A small diaphragm pump runs inside the table unit of a home therapy device, beside someone who is trying to concentrate. Design the mount that holds it and keeps its buzz out of the case. 10,000 a year.

Datum: the pump's axis, at the face between motor and head. The motor is 37 mm in diameter and runs back 58 mm to x = -58. The head, 42 mm square, is in front. Four posts, 8 mm across with M3 threads, end 22.1 mm below the axis at x = -41 and -13, y = ±28. Each screw comes with a 9 mm washer and a metal spacer 6 mm in diameter and 3 long, so that it tightens on metal.

The pump weighs 290 g. A 50 g parcel shock makes that 142 N in any direction. The motor gets warm.

Quiet running means no metal path from motor to case, so the mount is rubber all round. EPDM stands the motor's warmth. It is moulded over a core as one sleeve with a foot.

The bore is 33 mm on a 37 mm motor. That stretch of 12 % grips the pump without a clamp, and 44 mm of length steadies it against the overhanging head. The sleeve is moulded 44.2 mm outside, so its underside rests at post height. On the motor it swells to 47.3 mm and lifts the pump by up to 1.5 mm, which the soft air tubes follow. It is pushed on wet with alcohol, which dries off. The round part runs straight into the foot, 24 mm wide at the foot's top; the 16 mm block in the program lies inside the two and adds nothing.

The foot is 70 mm wide and 3.6 thick, with four 6 mm holes for the spacers. As the spacers are 3 mm long, each screw squeezes the rubber by 0.6 mm, or 17 %, and then stops on metal. In a parcel shock each screw sees 142 / 4 = 36 N on average, and more at the end near the head. Along the axis only friction holds the motor, which has to be tested. In EPDM of 60 Shore A, about 4 MPa, the wall stretches by 12 % at the bore but only 6.9 % outside, 9.5 % on average, and is drawn down to 5.1 mm. It presses with 4 x 0.095 x 5.1 / 18.5 = 0.105 MPa on 5,100 mm², or 535 N, and at a friction of 0.5 that holds 268 N against the parcel shock's 142. A 36 mm bore would hold only 51 N. One of 34 mm would hold 185 N when new, but less than 142 once the warm rubber has lost a quarter of its grip. The test must show that 142 N are left once the warm rubber has relaxed.

The part in OpenSCAD (millimetres):

```openscad
// Pump sleeve.

$fn = 96;

MOTOR_D = 37;
SLEEVE_X = -27;
SLEEVE_L = 44;
SLEEVE_T = 3.6;
SLEEVE_W = 70;
SLEEVE_HOLES = [for (x = [-14, 14], y = [-28, 28]) [SLEEVE_X + x, y]];
SPACER_D = 6;

low = -MOTOR_D / 2 - SLEEVE_T;
eps = 0.01;

module sleeve_holes() {
    for (p = SLEEVE_HOLES)
        translate([p[0], p[1], low - eps])
            cylinder(d = SPACER_D, h = SLEEVE_T + 2 * eps);
}

module sleeve_profile() {
    difference() {
        union() {
            circle(-low);
            translate([-SLEEVE_W / 2, low]) square([SLEEVE_W, SLEEVE_T]);
            translate([-16 / 2, low]) square([16, 2 * SLEEVE_T]);
        }
        circle(MOTOR_D / 2 - 2);  // stretched 12 % on the motor, to hold it along the axis in a parcel shock
    }
}

module sleeve() {
    difference() {
        translate([SLEEVE_X, 0, 0])
            rotate([90, 0, 90])
                linear_extrude(height = SLEEVE_L, center = true)
                    sleeve_profile();
        sleeve_holes();
    }
}

sleeve();
```
